A motor shaft drives the spindle of its encoder through this loose middle piece. Any backlash would show up as a position error.

- The two shaft ends are 18 mm across, and their faces stand 9.3 mm apart.
- Each face has a tang 4 mm wide and 3.5 high, with 0.8 mm bevels at its tip. It runs from the rim to 3 mm past the axis. The two tangs are square to each other.
- The shafts may be 0.1 mm out of line, and the gap may change by 0.1 mm as the motor warms.
- Up to 3000 rpm, both ways; the torque is small: the drag of two small bearings and the inertia of a light glass disc.
- The encoder is pushed on unseen and must not go together half a turn out.
- No lubrication. 12,000 a year.

A sliding cross passes rotation between offset shafts exactly, so I cut one slot in each face, square to each other. Acetal slides dry on metal.

The body is 18 mm across and 8.6 long, which leaves 0.35 mm at each face for the motor's growth. Slots 3.5 mm deep leave a 1.6 mm web between them.

A plain slot either rattles or jams. Mine are 4.2 mm wide, with two small round ribs on each flank that narrow them to 3.95. Only the ribs bear on the 4 mm tang, 0.05 mm tight, and they yield easily. That gap is too fine to trust to a moulding's shrinkage, so the piece is turned from rod and its slots are milled.

Each slot is open at one rim and closed 5.5 mm past the axis. The short tang fits, but turned by half a turn it strikes the closed end. Bevels 0.5 mm wide at the slots' mouths help the tangs in.

The model, in FreeCAD:

```python
"""Coupling slider. A slot in each face, square to each other; it fits either way up"""

import FreeCAD as App
import Part
from FreeCAD import Vector

COUPLING_D = 18
TANG_W = 4
TANG_H = 3.5
SLIDER_L = 8.6
SLOT_LEAD = 0.5
SLOT_BACK = 5.5
SLOT_W = TANG_W + 0.2
CRUSH_GAP, CRUSH_R, CRUSH_AT = TANG_W - 0.05, 2, (-1.5, 7)  # two crush ribs on each flank bear on the tang, for no backlash


def tang_slot():
    """Down from z = 0, open toward +x and closed at its other end, with crush ribs and a lead-in"""
    r = SLOT_W / 2
    end_x = r - SLOT_BACK  # centre of the round end
    profile = Part.Wire([
        Part.Arc(Vector(end_x, r, 0), Vector(-SLOT_BACK, 0, 0), Vector(end_x, -r, 0)).toShape(),
        Part.LineSegment(Vector(end_x, -r, 0), Vector(COUPLING_D, -r, 0)).toShape(),
        Part.LineSegment(Vector(COUPLING_D, -r, 0), Vector(COUPLING_D, r, 0)).toShape(),
        Part.LineSegment(Vector(COUPLING_D, r, 0), Vector(end_x, r, 0)).toShape(),
    ])
    slot = Part.Face(profile).extrude(Vector(0, 0, -TANG_H))
    for x in CRUSH_AT:
        for side in (1, -1):
            y = side * (CRUSH_GAP / 2 + CRUSH_R)
            slot = slot.cut(Part.makeCylinder(CRUSH_R, TANG_H, Vector(x, y, -TANG_H)))

    # 45 degree lead-in: a half cone at the round end, then straight out
    depth = 2 * SLOT_LEAD
    top, bottom = r + SLOT_LEAD, r - SLOT_LEAD
    lead_end = Part.makeCone(bottom, top, depth, Vector(end_x, 0, -depth), Vector(0, 0, 1), 180)
    lead_end = lead_end.rotated(Vector(end_x, 0, 0), Vector(0, 0, 1), 90)
    section = Part.makePolygon([
        Vector(end_x, -top, 0),
        Vector(end_x, top, 0),
        Vector(end_x, bottom, -depth),
        Vector(end_x, -bottom, -depth),
        Vector(end_x, -top, 0),
    ])
    lead = Part.Face(section).extrude(Vector(COUPLING_D - end_x, 0, 0))
    return slot.multiFuse([lead_end, lead]).removeSplitter()


slider = Part.makeCylinder(COUPLING_D / 2, SLIDER_L, Vector(0, 0, -SLIDER_L / 2))
slot = tang_slot()
for place in (
    App.Placement(Vector(0, 0, -SLIDER_L / 2), App.Rotation(Vector(1, 0, 0), 180)),
    App.Placement(Vector(0, 0, SLIDER_L / 2), App.Rotation(Vector(0, 0, 1), 90)),
):
    slider = slider.cut(slot.transformed(place.toMatrix()))

result = slider.removeSplitter()
Part.show(result)
```
